A small camera drone blows its cooling air out through an opening in its tail. This part covers the opening from inside, so that grit and insects stay out while the air passes.

Datum: the middle of the opening's lower edge, x across and z up.

- The opening is 7.5 mm high, 18 mm wide at the bottom and 24.6 mm at the top, measured to sharp corners. The corners are rounded, 2 mm at the bottom and 1 mm at the top.
- Two upright bars, 1.1 mm wide, cross it at x = ±4.1 mm. Their backs are flush with the surrounding inner face.
- On that face there is free room from z = -4.1 to +8.1 mm. Above z = 4.5 mm, two ribs leave 26.4 mm between them.
- Behind the opening the air duct is free.
- The only load is the air of a small blower. Use is dry, up to 40 °C.
- 30,000 a year.

Air has to pass over the whole opening, so I use an open fabric and fix it only round the rim and on the two bars. A flat patch needs nothing more than a steel-rule die.

I make it a plain rectangle, 25.8 x 10 mm, rather than following the opening's slanted sides. It leaves 0.3 mm to each rib. The lap is 2 mm below the opening, where there is room for adhesive, but only 0.5 mm above it and 1.1 mm beside its rounded upper corners, because the ceiling and the ribs are close. The patch must therefore be placed with care, and the bars give it extra bonding area in the middle. Corners of 1 mm radius are less likely to fray or lift than sharp ones. The fabric is 1 mm thick. What it keeps out depends on its holes: at 2 mm, small flies and coarse grit would still get in. I therefore choose a fabric with holes about 0.5 mm wide. That stops insects and coarse grit, though finer dust gets through. The holes come with the fabric, so the model shows only the patch's outline and thickness. Whether the blower still moves enough air through it has to be tried.

The model, in CadQuery:

```python
"""Vent mesh, drawn at its place in the drone: the middle of the opening's lower edge is at x = 0, z = 30.5. The mesh lies on the inner face at y = 5.3, and +y points into the duct."""

import cadquery as cq

WALL = 1.3  # shells
VENT_Z0 = 30.5
VENT_Z1 = 38
VENT_Y = 4

MESH_X, MESH_Z0, MESH_Z1, MESH_T = 12.9, VENT_Z0 - 2, VENT_Z1 + 0.5, 1  # open fabric with holes about 0.5 wide, not drawn

mesh = (
    cq.Workplane("XY")
    .box(2 * MESH_X, MESH_T, MESH_Z1 - MESH_Z0, centered=(True, False, False))
    .edges("|Y")
    .fillet(1)
    .translate((0, VENT_Y + WALL, MESH_Z0))
)

result = mesh
```
